On a drone's landing gear, a carbon leg tube of 20 mm runs through this fitting, and a 16 mm brace tube meets it at a right angle, ending 11.5 mm from the leg's axis. The fitting slides along the leg during assembly and must then grip both tubes without drilling them; along the brace, the next fitting begins 42 mm from the leg's axis. Standing at 36 kg, each of four legs carries 88 N, with more at touchdown outdoors, and 400 fittings are needed a year.

Both tubes have to be gripped all round, because carbon tube dislikes point loads and drilled holes. A slit clamp does that, and printing in PA12 powder makes the two crossing sleeves as one flexible piece.

The bores are 20.2 and 16.2 mm, so the tubes slide in by hand. Walls of 2.7 and 2.4 mm can bend enough to close that play. A 2 mm slit runs along the brace's sleeve and the near side of the leg's sleeve; the leg sleeve's far side stays whole and acts as the hinge.

A 9 mm web fills the corner between the sleeves. One M3 screw with a nut crosses the slit there, close to both tubes, and tightens both at once.

The brace enters 18.5 mm deep and stops on a floor that is 1.4 mm thick at its thinnest. Its sleeve ends 30 mm from the leg's axis, 12 mm short of the next fitting. The clamp's grip at touchdown has to be tested.

The model, in build123d:

```python
"""Leg tee."""

from build123d import *

CLEAR = {2: 2.4, 3: 3.4, 4: 4.5, 6: 6.6, 8: 9}  # ISO 273 clearance holes
LEG_D = 20
RAIL_D = 16
TEE_WALL, TEE_L, TEE_WEB, TEE_SLIT, TEE_PLAY, TEE_FLOOR = 2.5, 30, 9, 2, 0.2, 1.5
UP, DOWN = (Align.CENTER, Align.CENTER, Align.MIN), (Align.CENTER, Align.CENTER, Align.MAX)
X = Vector(1, 0, 0)
Y = Vector(0, 1, 0)


def facing(at, z, y=None):
    """A place whose z (and y) point the given ways."""
    return Plane(at, z_dir=z).location if y is None else Plane(at, x_dir=Vector(y).cross(Vector(z)), z_dir=z).location


def over(points, z):
    return [Pos(x, y, z) for x, y in points]


def drill(places, d, depth):
    with Locations(*places):
        Cylinder(d / 2, depth, align=DOWN, mode=Mode.SUBTRACT)


def spun(profile, axis="Z"):
    """A half section (radius, height) to revolve about Z or X."""
    with BuildSketch(Plane.XZ) as section:
        Polygon(*(profile if axis == "Z" else [(h, r) for r, h in profile]), align=None)
    face = section.sketch.faces()[0]
    return face if face.normal_at().Y < 0 else -face


def tee_screw(run, branch):
    return branch / 2 + TEE_WALL + 4, run / 2 + TEE_WALL + 4


run = LEG_D
branch = RAIL_D

run_r, branch_r, back = run / 2 + TEE_WALL + 0.3, branch / 2 + TEE_WALL, branch / 2 + 4
with BuildPart() as fitting:
    with Locations(facing((0, -back, 0), Y)):
        Cylinder(run_r, TEE_L + back, align=UP)
    revolve(spun([(0, 0), (min(run_r, branch_r) - 2, 0), (branch_r, run / 2), (branch_r, TEE_L), (0, TEE_L)]), Axis.Z)
    with BuildSketch(Plane.YZ):
        Polygon((0, 0), (TEE_L - 1, 0), (TEE_L - 1, run_r + 1), (branch_r + 1, TEE_L - 1), (0, TEE_L - 1), align=None)
    extrude(amount=TEE_WEB / 2, both=True)
    drill([facing((0, TEE_L, 0), Y)], run + TEE_PLAY, TEE_L + back)
    drill(over([(0, 0)], TEE_L), branch + TEE_PLAY, TEE_L - run / 2 - TEE_FLOOR)
    drill([facing((TEE_WEB / 2, *tee_screw(run, branch)), X)], CLEAR[3], TEE_WEB)
    Box(TEE_SLIT, 3 * TEE_L, TEE_L, align=UP, mode=Mode.SUBTRACT)

result = fitting.part
```
